This spindle sets the point at which a press signals its crimp diameter. The fitter turns a dial; the spindle's far end is an electrical contact that a sprung brass feeler touches with 1 to 5 N.

All sizes run from the dial's outer face, with the dial at zero:
- The dial has a 6 mm bore from 0.5 to 6.5 mm and must turn with the spindle.
- A fixed stainless barrel has an M8 x 0.75 thread from 45.5 to 61.5 mm.
- The contact face must lie at 69.5 mm.

From zero, the dial screws 15 mm inward. At zero the spindle must stop against the barrel's inner end, so it can't be screwed out. The lamp current, about 11 milliamps at 9 V, returns through the thread. Damp air, 400 a year.

The spindle is a screw, a contact and its own end stop. Brass C360 conducts, runs well in a stainless thread and turns cleanly, so the piece comes off the lathe complete.

The front spigot is 6.05 mm in diameter, a press fit in the dial's 6 mm bore, and the shoulder behind it sets the depth. The M8 x 0.75 thread runs from 26 mm to the end. With the dial screwed fully in, the barrel's thread reaches forward to 30.5 mm, so it always has a full thread.

At 61.5 mm a groove with a 6 mm root takes a 0.7 mm retaining clip. At zero the clip meets the barrel's inner end and stops the dial. It goes on after the spindle has been screwed through.

The end face lies at 69.5 mm and is chamfered to 6.5 mm, which leaves a flat for the feeler.

CAD program (FreeCAD, mm):

```python
"""Dial spindle."""

import FreeCAD as App
import Part
from FreeCAD import Vector

TRAVEL = 11
SLOPE = 1 / 3  # 1.5 of stroke closes the jaws by 1 on the diameter
STROKE = TRAVEL / SLOPE
MOUNT_Z = 40
MOUNT_T = 12
BARREL_L = 28
DIAL_CAP = 6.5
DIAL_PITCH = 0.75
DIAL_TURNS = 20
DIAL_TRAVEL = DIAL_TURNS * DIAL_PITCH
FEELER_Z = 93
DIAL_Z = MOUNT_Z - BARREL_L - DIAL_TRAVEL - DIAL_CAP  # the dial's face, at zero
SPINDLE_L = FEELER_Z - STROKE - DIAL_Z
CLIP_Z = MOUNT_Z + MOUNT_T - DIAL_Z
SPINDLE_OUT = [(2.5, 0.5), (3.025, 1), (3.025, DIAL_CAP), (3.25, DIAL_CAP), (4, DIAL_CAP + 0.75), (4, SPINDLE_L - 0.75), (3.25, SPINDLE_L)]
SPINDLE_GROOVE = (3, CLIP_Z - 0.05, CLIP_Z + 0.7)

root, start, end = SPINDLE_GROOVE

groove = Part.makeCylinder(5, end - start, Vector(0, 0, start)).cut(
    Part.makeCylinder(root, end - start, Vector(0, 0, start))
)

outline = [(0, SPINDLE_OUT[0][1]), *SPINDLE_OUT, (0, SPINDLE_OUT[-1][1])]
points = [Vector(r, 0, z) for r, z in outline]
profile = Part.Face(Part.makePolygon(points + [points[0]]))

result = profile.revolve(Vector(0, 0, 0), Vector(0, 0, 1), 360).cut(groove)

Part.show(result)
```
